- Weather cover over a satellite positioning antenna on top of a drone's rear arm.
- Datum: joint face with the antenna's base, on the antenna's axis, z up.
- Base: polycarbonate, 47.5 mm across at the joint, with a locating step 45.9 mm across and 0.6 mm high. The joint is permanent and watertight.
- Antenna: a helix 28 mm across whose top is at z 31. Nothing may touch it, and no metal may surround it.
- Room: up to z 45, because the folded drone goes into a case.
- Rain and sun, -20 to +50 °C, knocks in handling.
- 40,000 a year, two on each drone.

Radio must pass and the joint must be permanent, so I choose polycarbonate. It is tough in the cold and welds to the base, which is the same material. A two-plate mould forms the cap, since it is an open cup that tapers all the way.

The rim matches the base at 47.5 mm. A recess 46 mm across and 0.6 mm deep fits over the base's step with 0.05 mm all round, so the halves centre themselves for the weld.

Above the rim the cap steps in to 38.5 mm and narrows to 35.5 mm at the top. With 1.5 mm walls, that leaves at least 2 mm beside the helix. The top is at z 36, which gives 3.5 mm over the antenna and 9 mm to spare in the case. Rounded shoulders shed water and take knocks better than sharp corners.

The model, in CadQuery:

```python
"""Antenna cap, drawn upside down: the joint face lies at z = -41, and the top at z = -77."""

import math
import cadquery as cq

WELD_STEP = (1.2, 0.6)
FLANGE_D = 47.5
CAP_D = (38.5, 35.5)
ANTENNA_Z = (-36, -41, -47, -77)


def spun(profile):
    """A solid of revolution from (radius, height, corner radius)."""
    points = [p[:2] for p in profile]
    sketch = cq.Sketch().polygon(points + points[:1])
    for x, z, *corner in profile:
        if corner:
            sketch = sketch.reset().vertices(cq.selectors.NearestToPointSelector((x, z, 0))).fillet(corner[0])
    return cq.Workplane("XZ").placeSketch(sketch.reset()).revolve(360, (0, 0, 0), (0, 1, 0))


def peg(d, start, end, draft=0.0):
    """A round boss or hole of diameter d at start, narrowing by the draft toward end."""
    return spun([(0, start), (d / 2, start), (d / 2 - abs(end - start) * math.tan(math.radians(draft)), end), (0, end)])


def antenna_step(play=0.0):
    """Locates the cap for the weld."""
    return peg(FLANGE_D - 4 + 2 * (WELD_STEP[0] + play), ANTENNA_Z[1], ANTENNA_Z[1] - WELD_STEP[1], draft=3)


def antenna_cap_skin(wall=0.0):
    _, rim, brim, top = ANTENNA_Z
    rim += bool(wall)
    return spun([
        (0, rim),
        (FLANGE_D / 2 - wall, rim),
        (FLANGE_D / 2 - 0.2 - wall, brim + 0.6 * wall, 2.2 - wall),
        (CAP_D[0] / 2 - wall, brim - 2.5 + 0.7 * wall, 1 + wall),
        (CAP_D[1] / 2 - wall, top + wall, 2.4 - wall),
        (0, top + wall),
    ])


result = antenna_cap_skin().cut(antenna_cap_skin(1.5)).cut(antenna_step(0.05))
```
